We need a closure for the cable well in the underside of a robot's cast base. Fitters open it to feed cables upward; after that it stays shut for years, facing the floor.

The well is a round opening, 224 mm across. Round it is a flat machined seat, 7 mm above the floor, inside a 254 mm recess. The seat has four M4 threads, evenly spaced on a 238 mm circle. Nothing may touch the floor, screw heads included.

The closure carries no load beyond its own weight and a hand pushing on it during assembly. It must keep out dust and the odd splash of coolant that creeps under the foot. We need 300 a year.

The lid only has to cover a hole, so a flat disc is enough. I laser-cut it from 1.52 mm DC01 sheet and paint it against coolant.

At 252 mm across it leaves 1 mm all round in the recess and overlaps the opening by 14 mm, which gives a broad band for liquid gasket. Four 4.5 mm holes on the 238 mm circle take M4 button-head screws.

Height is the one tight limit. Sheet and head together take 1.5 + 2.2 = 3.7 mm of the 7 mm, so 3.3 mm stays free above the floor. A pressed rim or ribs would use up that room and add nothing, since there is no load to stiffen against.

CAD program (OpenSCAD, mm):

```openscad
// Base lid. Its face on z = 0 lies against the seat, 7 mm above the floor, and z points down to the floor.

$fn = 180;

THIN_SHEET = 1.52;
LID_R = 126;
LID_BOLT_PCD = 238;
LID_BOLT_COUNT = 4;
M4_CLEARANCE = 4.5;
eps = 0.1;

module disc(radius) {
    circle(r = radius);
}

module ring(pcd, count) {
    for (k = [0 : count - 1])
        rotate(360 * k / count)
            translate([pcd / 2, 0])
                children();
}

// A flat piece on z = 0 with clearance holes
difference() {
    linear_extrude(height = THIN_SHEET)
        disc(LID_R);
    translate([0, 0, -eps])
        linear_extrude(height = THIN_SHEET + 2 * eps)
            ring(LID_BOLT_PCD, LID_BOLT_COUNT)
                disc(M4_CLEARANCE / 2);
}
```
